Current has to get from a glowing heating wire to a cable terminal outside the insulation. Design the conductor between them. Positions run outward along its axis, from the face nearest the heater.

- The heater's tail, FeCrAl wire of 1.8 mm, overlaps the conductor by 9 mm and is welded to it.
- A ceramic sleeve of 6 mm bore surrounds it from 14 to 80 mm.
- A terminal block clamps it between M5 nuts: the inner nut sits from 82.3 to 87 mm, the block's outer face is at 92 mm.
- Beyond that come a 4.7 mm nut, a cable lug of about 1.3 mm and another 4.7 mm nut.
- An earthed cover lies at 125 mm.

It carries 20 A at up to 240 V. The inner end glows; the terminal should stay near 150 °C. Each furnace has four, so 240 a year.

I make the rod of the same FeCrAl as the wire. The weld then joins like to like, and the glowing end resists scaling in air.

A diameter of 5 mm passes the 6 mm sleeve and takes an M5 thread directly. It has (5/1.8)² = 7.7 times the wire's section, so it heats far less: 1.45 × 0.106 / 19.6 = 7.8 mΩ, or about 3 W at 20 A.

The rod is turned to 106 mm. This reaches 3 mm past the last nut and still leaves 19 mm to the earthed cover. The outer 25 mm are for the thread, which begins just before the inner nut.

In the inner end a 2 mm hole, 10 mm deep, takes the wire's tail and leaves 1.5 mm of wall round it for the weld. Both ends have a 0.5 mm chamfer, so the rod enters sleeve and nuts easily.

The part in FreeCAD (millimetres):

```python
"""Lead rod. Drilled for the coil's end below, threaded M5 at the top."""

import FreeCAD as App
import Part
from FreeCAD import Vector

LEAD_D = 5
LEAD_L = 106
LEAD_BORE = 2
LEAD_GRIP = 10
SMALL_EDGE = 0.5

lead = Part.makeCylinder(LEAD_D / 2, LEAD_L)
rims = [e for e in lead.Edges if isinstance(e.Curve, Part.Circle)]
lead = lead.makeChamfer(SMALL_EDGE, rims)
lead = lead.cut(Part.makeCylinder(LEAD_BORE / 2, LEAD_GRIP))

result = lead
Part.show(result)
```
